A stack of these sheets, about 15 mm long, forms the core of a 24-coil motor whose 28 magnets turn round it on an inside diameter of 52.6 mm; at 43 sheets to a motor, 64,500 are needed a year. From the motor's axis, the stack is bonded on a sleeve of 31.95 mm with a flat at 15.45 mm, which must hold 3 N m. Each coil has 25 turns of 0.45 mm wire, laid by a needle winder over 0.15 mm of insulation, and the flux alternates at up to 203 Hz.

Flux that alternates at 203 Hz would heat a solid core, so I use M270-35A strip, 0.35 mm thick, bought with an insulating bonding varnish that is baked once the sheets are stacked. At 64,500 a year a progressive die is worth building, and it repeats the slots exactly from sheet to sheet. The slots' corners are rounded to 0.2 mm, since a punch with sharp corners soon chips.

The outside is 52.0 mm, for an air gap of 0.3. Each of the 24 teeth is 2.5 mm wide with parallel sides, so every turn of the coil has the same width to wrap. The yoke behind them is about 1.5 mm, a little more than the half tooth of flux that it carries each way.

Shoes at the rim, tapering from about 1.0 to 0.5 mm thick, spread the flux and keep the coil in. The mouths between them stay 2.6 mm open for the winder's needle. The 32 mm bore has a flat at 15.5, which aligns the stack on its sleeve and backs the bond.

The model, in build123d:

```python
"""Stator sheet."""

import math
from build123d import *

SLOTS = 24
RING_BORE, AIR_GAP = 55.6, 0.3
MAGNET_T = 1.5
MAGNET_BORE = RING_BORE - 2 * MAGNET_T
STATOR_D = MAGNET_BORE - 2 * AIR_GAP
STATOR_BORE, STATOR_FLAT, ROOT_D = 32, 15.5, 35
TOOTH_W = 2.5
SHOE_T = 0.7
SLOT_MOUTH = 2.6
PUNCH_R = 0.2  # corner radius of the slot punches
SHEET_T = 0.35


def slot_outline():
    """One winding slot, about +x: parallel teeth, shoes, and a mouth that runs out past the rim."""
    half, shoe = 180 / SLOTS, STATOR_D / 2 - SHOE_T
    root, top = (Vector(math.sqrt(r**2 - (TOOTH_W / 2) ** 2), -TOOTH_W / 2).rotate(Axis.Z, half) for r in (ROOT_D / 2, shoe - 0.3))
    side = [(root.X, root.Y), (top.X, top.Y), (shoe + 0.2, SLOT_MOUTH / 2), (STATOR_D / 2 + 0.5, SLOT_MOUTH / 2)]
    return [(x, -y) for x, y in side] + side[::-1]


def stator_outline(bore, outside, coat=0.0):
    """Yoke and teeth between two diameters, the slots narrowed by a coat."""
    with BuildSketch() as slot:
        Polygon(*slot_outline(), align=None)
        fillet(slot.vertices(), PUNCH_R)
        if coat:
            offset(amount=-coat, kind=Kind.INTERSECTION)
    with BuildSketch() as star:
        Circle(outside / 2)
        Circle(bore / 2, mode=Mode.SUBTRACT)
        with PolarLocations(0, SLOTS, start_angle=180 / SLOTS):
            add(slot.sketch, mode=Mode.SUBTRACT)
    return star.sketch


with BuildPart() as sheet:
    with BuildSketch():
        add(stator_outline(STATOR_BORE, STATOR_D))
        with Locations((0, -STATOR_FLAT)):
            Rectangle(STATOR_BORE / 3, 1, align=(Align.CENTER, Align.MAX))
    extrude(amount=SHEET_T)

result = sheet.part
```
